Every robot arm must show its maker's data and serial number for as long as it runs. The place for them is the arm's round, painted shoulder column.

- The column is a cylinder of 96 mm radius. Its free band runs from 131 to 245 mm above the arm's foot on the side where the upper arm is joined. On the opposite side a cover comes down to 202 mm.
- The text needs a field of at least 80 x 35 mm, all readable from one side.
- Nothing may catch a sleeve or a cleaning cloth, and no holes may be made in the column, which is sealed.
- It sees workshop dust, oil mist and wiping, but no load.
- 1,000 are needed a year.

The text must outlast wiping with oily cloths, so I choose metal over a paper or film label. Ink on bare aluminium would still wear off, so text and serial number are engraved by laser, about 0.05 mm deep, while the plate is still flat. Soft aluminium 1050, 0.3 mm thick, is cut by laser, so a change of outline needs no tool.

The plate is 40 mm high and spans 52° of the column. That is an arc of 87 mm, enough for the text field, and it still faces one way.

A flat foil pressed onto the column would pull at its ends and lift in time. So it is rolled to 96.02 mm inside radius beforehand and lies on the column without strain. It is stuck on, which leaves the sealed column whole, and at 0.3 mm its edge stands too low to catch cloth. Square corners in such thin metal could still snag a cloth, lift and cut. So all four are rounded to 3 mm radius, and all edges are deburred before rolling. The text field stays whole, as it ends 3.5 mm short of the plate's ends, where the rounding doesn't reach.

CAD program (build123d, mm):

```python
"""Rating plate. z runs up the column's axis from the plate's lower edge, which sits 185 mm above the arm's foot, under the upper arm's joint."""

import math
from build123d import *

SHOULDER_ROWS = ((-96, 127, 96, 127, 96), (-96, 170, 96, 190, 96), (-96, 232, 96, 311, 96), (-96, 255, 96, 394, 96),
                 (-98, 260, 43, 446, 93), (-103, 260, -35, 444, 90), (-108, 260, -108, 440, 90))
FOIL_T = 0.3  # text and serial number are engraved about 0.05 deep, and not drawn
RATING_PLATE_H = 40
RATING_PLATE_ANGLE = 52
RATING_PLATE_CORNER = 3  # square corners would snag a cloth


def chamfered(profile):
    """Corners (r, z) of a turned profile; a third number chamfers that corner."""
    points = []
    for before, (r, z, *size), after in zip(profile[-1:] + profile[:-1], profile, profile[1:] + profile[:1]):
        for other in (before, after) if size else ():
            share = size[0] / math.hypot(other[0] - r, other[1] - z)
            points.append((r + (other[0] - r) * share, z + (other[1] - z) * share))
        if not size:
            points.append((r, z))
    return points


def half_section(profile):
    with BuildSketch(Plane.XZ) as section:
        with BuildLine():
            Polyline(*chamfered(list(profile)), close=True)
        make_face()
    return section.sketch


def ring_section(r0, r1, z0, z1, edge=0):
    return half_section([(r, z, edge) if edge else (r, z) for r, z in ((r0, z0), (r1, z0), (r1, z1), (r0, z1))])


def make_foil(r, height, angle, corner):
    """A foil wrapped round z, centred on +x, with rounded corners."""
    with BuildPart() as foil:
        revolve(Rot(0, 0, -angle / 2) * ring_section(r, r + FOIL_T, 0, height), Axis.Z, angle)
        fillet(foil.edges().sort_by(SortBy.LENGTH)[:4], corner)  # the shortest edges run through the foil at its corners
    return foil.part


RATING_PLATE = (SHOULDER_ROWS[0][4] + 0.02, RATING_PLATE_H, RATING_PLATE_ANGLE, RATING_PLATE_CORNER)

result = make_foil(*RATING_PLATE)
```
